Sliding along a shelf, this part of a robot's fork goes under two bundles of tubes and lifts them, 3 kg each, centred 148 mm ahead of the fork's root and 135 mm to either side. Above it, a block 90 mm wide has two M4 threads 6 mm ahead of the root at ±34 mm, and four 10 mm posts with M4 threads stand 40 and 110 mm ahead at ±38. The hatch is 650 mm wide and the shelf 250 deep. In the middle of the shelf's back edge stands a stop block 75 wide, 70 deep and 40 high. Every gram counts, as the arm is near its limit. 300 a year.

It has to be thin to get under the bundles, yet stiff out to the sides. I take 3 mm of 7075-T6, 540 mm wide and 297 long. Each bundle bends the plate about the posts, 97 mm away: 30 × 97 / 290 = 10 MPa, and about 0.3 mm of droop. Steel would weigh nearly three times as much.

The front is ground to 10°, down to an edge of 0.3 mm, so it wedges under the tubes. A slot 90 wide and 88 deep passes the stop block. Toward the root the outline narrows to the block's 90 mm, where little load lies.

All six screws are countersunk from below, so the underside stays smooth on the shelf. The plate is laser cut, drilled, countersunk, ground and polished, which also breaks its edges.

CAD program (OpenSCAD, mm):

```openscad
// Blade. Its underside is smooth and its front is bevelled, so that it slides along a shelf and under a bundle.

$fn = 96;
eps = 0.01;

SCREW_THREAD = 4;
CLEARANCE = 4.5;
LEAD_IN = 0.5;
PLATE_CORNER = 2;
HEAD_THICK = 12;
HEAD_WIDTH = 90;
BAR_SCREW_Y = 34;
BLADE_THICK = 3;
BLADE_LENGTH = 297;
BLADE_WIDTH = 540;
BLADE_SLOT = [88, 90];
BLADE_BEVEL = 10;  // angle of the lead-in at the front
BLADE_EDGE = 0.3;  // thickness that the lead-in leaves
POST_X = [40, 110];
POST_Y = 38;

BLADE_SCREWS = [for (side = [1, -1]) [HEAD_THICK / 2, side * BAR_SCREW_Y]];
POSTS = [for (x = POST_X, side = [1, -1]) [x, side * POST_Y]];

function both_sides(half) = concat(
    half,
    [for (i = [len(half) - 1 : -1 : 0]) [half[i][0], -half[i][1]]]
);

BLADE_OUTLINE = both_sides([
    [0, HEAD_WIDTH / 2],
    [30, 150],
    [93, BLADE_WIDTH / 2],
    [BLADE_LENGTH, BLADE_WIDTH / 2],
    [BLADE_LENGTH, BLADE_SLOT[1] / 2],
    [BLADE_LENGTH - BLADE_SLOT[0], BLADE_SLOT[1] / 2]
]);

BEVEL_LENGTH = (BLADE_THICK - BLADE_EDGE) / tan(BLADE_BEVEL);

module underneath(points, z) {
    for (p = points)
        translate([p[0], p[1], z])
            rotate([180, 0, 0])
                children();
}

// Hole for a countersunk screw, whose head lies level with z = 0.
module countersink(thread, depth) {
    head = 1.12 * thread;
    shank = CLEARANCE / 2;
    rotate_extrude()
        polygon([
            [0, LEAD_IN],
            [head + LEAD_IN, LEAD_IN],
            [shank, shank - head],
            [shank, -depth - eps],
            [0, -depth - eps]
        ]);
}

// Plate with its outer and inner corners rounded.
module cut_plate(points, thick) {
    linear_extrude(height = thick)
        offset(r = -PLATE_CORNER) offset(delta = PLATE_CORNER)
            offset(r = PLATE_CORNER) offset(delta = -PLATE_CORNER)
                polygon(points);
}

module front_bevel() {
    rotate([90, 0, 0])
        linear_extrude(height = BLADE_WIDTH + 2, center = true)
            polygon([
                [BLADE_LENGTH + eps, BLADE_EDGE - eps * tan(BLADE_BEVEL)],
                [BLADE_LENGTH + eps, BLADE_THICK + eps],
                [BLADE_LENGTH - BEVEL_LENGTH - eps / tan(BLADE_BEVEL), BLADE_THICK + eps]
            ]);
}

module blade() {
    difference() {
        cut_plate(BLADE_OUTLINE, BLADE_THICK);
        underneath(concat(BLADE_SCREWS, POSTS), 0)
            countersink(SCREW_THREAD, BLADE_THICK);
        front_bevel();
    }
}

blade();
```
